- This link braces the foot of a toy lamp's post. It must hold the post's angle to a cross axle, not just its distance.
- Datum: axle axis at x = 0, y = 0; the part's mid-plane is z = 0.
- Cross axle along z: 4.8 mm over the tips, webs 1.8 mm. It must slide in by hand and not fall out.
- Friction pin along z at x = 8. It is a long pin passing through from the next layer: 4.8 mm, with ridges to 4.88 mm and lips that close to pass. Its collar, 5.6 mm across and 1.7 mm thick, is centred on z = -4, so half of it sinks into this link.
- Neighbouring layers have their joint planes at z = -4 and 4.
- A round beam end of 3.7 mm radius is centred at x = 8, y = 8.
- Load at the pin: 25 N along x and 38 N along y together, which puts 300 N·mm on the axle.
- 10,000 a year; indoors.

Holding an angle means gripping the axle by its cross section, so one hole is a cross and the other round. Both point along z, which lets ABS be moulded in a two-plate tool. The link is 15.4 mm long, 7.4 mm wide and 7.8 mm thick, and clears the beam end by 0.6 mm.

A close cross hole would either jam or drop the axle as the mould varies. This one has 0.05 mm of play, but its arm toward the pin hole is a 1.7 mm slit that opens into a pocket right through the link. The jaws beside the slit spring and pinch the 1.8 mm web; I estimate 9 N to slide it.

The pocket leaves two flanks of 1.1 x 7.8 mm, which carry the whole load from the pin to the axle. They and the thin walls over the cross hole are the first thing to test.

The part in FreeCAD (millimetres):

```python
"""Axle link."""

import math
import FreeCAD as App
import Part
from FreeCAD import Vector

PITCH = 8
BEAM_W, BEAM_T = 7.4, 7.8
HALF = BEAM_T / 2
HOLE_D = 4.84                                # at its narrowest; draft opens it to 4.9
BORE_D, BORE_T = 6, 0.8
RING_R, WAIST_W = 3.6, 5.2                   # hourglass pockets between the holes
AXLE_D = 4.8
AXLE_WEB = 1.8
AXLE_PLAY = 0.05
JAW_GAP = 1.7                                # a cross hole's slit: its jaws pinch one web, and the axle slides with about 9 N
DRAFT = 0.5


def outline(path, z):
    """A closed wire at height z. Each step is a line to (x, y) or an arc (middle x, middle y, x, y)."""
    edges = []
    start = Vector(*path[-1][-2:], z)
    for *middle, x, y in path:
        end = Vector(x, y, z)
        if middle:
            edges.append(Part.Arc(start, Vector(*middle, z), end).toShape())
        else:
            edges.append(Part.LineSegment(start, end).toShape())
        start = end
    return Part.Wire(edges)


def taper(profile, z, amount, angle=DRAFT):
    """A drafted extrusion that narrows away from its profile at height z, upward or downward."""
    grow = -abs(amount) * math.tan(math.radians(angle))
    return Part.makeLoft([outline(profile(0), z), outline(profile(grow), z + amount)], True, True)


def core(diameter, length, base):
    """A drafted round core along z, with that diameter at its tip on the base point."""
    return Part.makeCone(diameter / 2, diameter / 2 + length * math.tan(math.radians(DRAFT)), length, base)


def beam(grow):
    """The slot-shaped outline of the link, offset by grow."""
    r = BEAM_W / 2 + grow
    return [(PITCH, -r), (PITCH + r, 0, PITCH, r), (0, r), (-r, 0, 0, -r)]


def waist_pocket(grow):
    """The hourglass outline between two holes of a row along x, offset by grow."""
    edge, corner, ring = WAIST_W / 2 + grow, 0.3 + grow, RING_R - grow
    lean = math.asin((edge - corner) / (ring + corner))
    flat = PITCH / 2 - (ring + corner) * math.cos(lean)
    tip, flank = PITCH / 2 - ring * math.cos(lean), ring * math.sin(lean)
    waist = PITCH / 2 - ring
    middle = (math.pi / 2 - lean) / 2
    mx, my = flat + corner * math.cos(middle), edge - corner + corner * math.sin(middle)
    return [
        (flat, -edge),
        (mx, -my, tip, -flank),
        (waist, 0, tip, flank),
        (mx, my, flat, edge),
        (-flat, edge),
        (-mx, my, -tip, flank),
        (-waist, 0, -tip, -flank),
        (-mx, -my, -flat, -edge),
    ]


def axle_hole(grow):
    """A cross hole with play. Its +x arm is a slit into an open pocket, so that the walls beside it spring."""
    web = AXLE_WEB + AXLE_PLAY
    r = (AXLE_D + AXLE_PLAY) / 2 + grow
    a = web / 2 + grow                       # half the width of an arm
    tip = math.sqrt(r ** 2 - a ** 2)
    c = web / 2 + 0.3                        # centre of the fillet between two arms
    m = c - (c - a) / math.sqrt(2)
    step, jaw, end = web / 2 + 0.4 + grow, JAW_GAP / 2 + grow, PITCH / 2 + grow
    return [
        (end, jaw),
        (step, jaw),
        (step, a),
        (c, a),
        (m, m, a, c),
        (a, tip),
        (0, r, -a, tip),
        (-a, c),
        (-m, m, -c, a),
        (-tip, a),
        (-r, 0, -tip, -a),
        (-c, -a),
        (-m, -m, -a, -c),
        (-a, -tip),
        (0, -r, a, -tip),
        (a, -c),
        (m, -m, c, -a),
        (step, -a),
        (step, -jaw),
        (end, -jaw),
    ]


# The upper half; the link is symmetric about z = 0
half = taper(beam, 0, HALF)

# The pin hole along z, with a counterbore at its end
half = half.cut(core(HOLE_D, HALF, Vector(PITCH, 0, 0)))
half = half.cut(core(BORE_D, BORE_T + 0.1, Vector(PITCH, 0, HALF - BORE_T)))

half = half.cut(taper(axle_hole, 0, HALF, -DRAFT))
half = half.cut(taper(waist_pocket, HALF, -HALF).translated(Vector(PITCH / 2, 0, 0)))

result = half.fuse(half.mirror(Vector(0, 0, 0), Vector(0, 0, 1))).removeSplitter()
Part.show(result)
```
